Part of a powered shoe: a band that passes behind the wearer's leg and takes the push that lifts the foot. Its datum is the swivel axis, which runs across the shoe.
- It hangs between two flat faces 99 mm apart, on 4 mm shoulder screws with a shoulder 4 mm long, which is sunk 0.3 mm into the face. A wave washer, 0.7 mm thick when squeezed, goes under each head.
- It swivels 20° each way to lie flat on the leg. A fixed peg on each face stops it; the peg is 4 mm wide, stands 3 mm proud and starts 5.5 mm below the axis.
- The leg's surface is about 45 mm behind the axis. A 6 mm foam pad lies between leg and band.
- Load: 142 N rearward at the middle of the back.
- Sweat and skin contact.
- 30 a year.

A U-shaped strip is enough, because the load only pulls its arms and bends its back. It is 5052-H32 aluminium, 3 x 20 mm, laser cut flat and rolled, then anodised against sweat.

With all 142 N at the middle of a 96 mm span, the bending moment is at most 142 x 96 / 4 = 3,400 N mm. The section's modulus is 20 x 3² / 6 = 30 mm³, which gives 114 MPa against a yield of about 190. A 2 mm strip would see over 250 MPa and stay bent.

The back lies 54.5 mm behind the axis, which leaves room for the strip and the pad. The corners have a 36 mm radius to follow the leg. The laser leaves the strip's edges square, and they could cut skin, so all round the outline they are rounded to 0.5 mm before anodising. That takes under 1% off the section's modulus. The bores, and the notches for the pegs, are only deburred, so that the notches' flanks keep their width.

The bores are 4.1 mm, drilled in line. Sunk 0.3 mm, the 4 mm shoulder leaves 3.7 mm between face and head, which the 3 mm strip and the squeezed 0.7 mm washer just fill. Only the washer's light spring presses on the band, so it still swivels. A notch under each bore lets the peg move 20° either way, then its flanks stop the swing.

The part in build123d (millimetres):

```python
"""Heel band."""

from build123d import *

RIB_FACE = 49.5
BAND_REACH = 54.5
BAND_HEIGHT = 20
BAND_THICK = 3
BAND_BEND = 36
BAND_EDGE = 0.5  # rounding of the outline's edges, against cuts
BAND_SWIVEL = 20
BAND_END = [(-18, BAND_HEIGHT / 2), (-5, 5, 5), (9, 5, 5), (9, -BAND_HEIGHT / 2, 1.5)]
PEG_D = 4
PEG_RADIUS = 7.5
BAND_BORE = 4.1
ACROSS = 70


def outward(centre, y):
    """Both places at y to either side of a pivot, z pointing outward."""
    return [centre * Pos(0, side * y, 0) * Rot(-90 * side, 0, 0) for side in (-1, 1)]


def profile(corners, plane=Plane.XY):
    """The face inside a list of corners."""
    with BuildSketch(plane) as face:
        with BuildLine():
            FilletPolyline([c[:2] for c in corners], radius=[c[2] if len(c) > 2 else 0 for c in corners], close=True)
        make_face()
    return face.sketch


def stop_notch(centre, radius, pin, room, angles):
    """A notch in the side view, open outward, whose flanks stop a pin that swings about a centre between two angles below level."""
    low, high = angles
    flanks = [centre * Rot(0, angle, 0) * Pos(radius + reach, 0, side * pin / 2) for angle, side, reaches in ((low, 1, (-room, 10)), (high, -1, (10, -room))) for reach in reaches]
    return profile([(place.position.X, place.position.Z, 1.5) for place in flanks])


def band_side():
    """An arm of the band from the side, about its pivot, without its notch."""
    return profile([(-BAND_REACH, BAND_HEIGHT / 2), *BAND_END, (-BAND_REACH, -BAND_HEIGHT / 2)])


def band_bow(inset, end=20):
    """The room inside the band's outer face, or so far inside it."""
    half, back, radius = RIB_FACE - inset, inset - BAND_REACH, BAND_BEND - inset
    return profile([(end, -half), (end, half), (back, half, radius), (back, -half, radius)])


with BuildPart() as band:
    extrude(band_bow(0), BAND_HEIGHT, both=True)
    extrude(band_bow(BAND_THICK), BAND_HEIGHT, both=True, mode=Mode.SUBTRACT)
    extrude(Plane.XZ * band_side(), ACROSS, both=True, mode=Mode.INTERSECT)
    # round the outline on both faces, but not the edges through the thickness (at mid-strip) or the seams of the bends (at mid-height)
    middle = RIB_FACE - BAND_THICK / 2
    fillet([e for e in band.edges() if abs(e.center().Z) > 0.01 and abs(abs(e.center().Y) - middle) > 0.01], BAND_EDGE)
    # the notches come after the rounding, so that their flanks keep their full width
    extrude(Plane.XZ * stop_notch(Location(), PEG_RADIUS, PEG_D, 2, (90 - BAND_SWIVEL, 90 + BAND_SWIVEL)), ACROSS, both=True, mode=Mode.SUBTRACT)
    with Locations(*outward(Location(), RIB_FACE)):
        Hole(BAND_BORE / 2, BAND_THICK + 1)

result = band.part
```
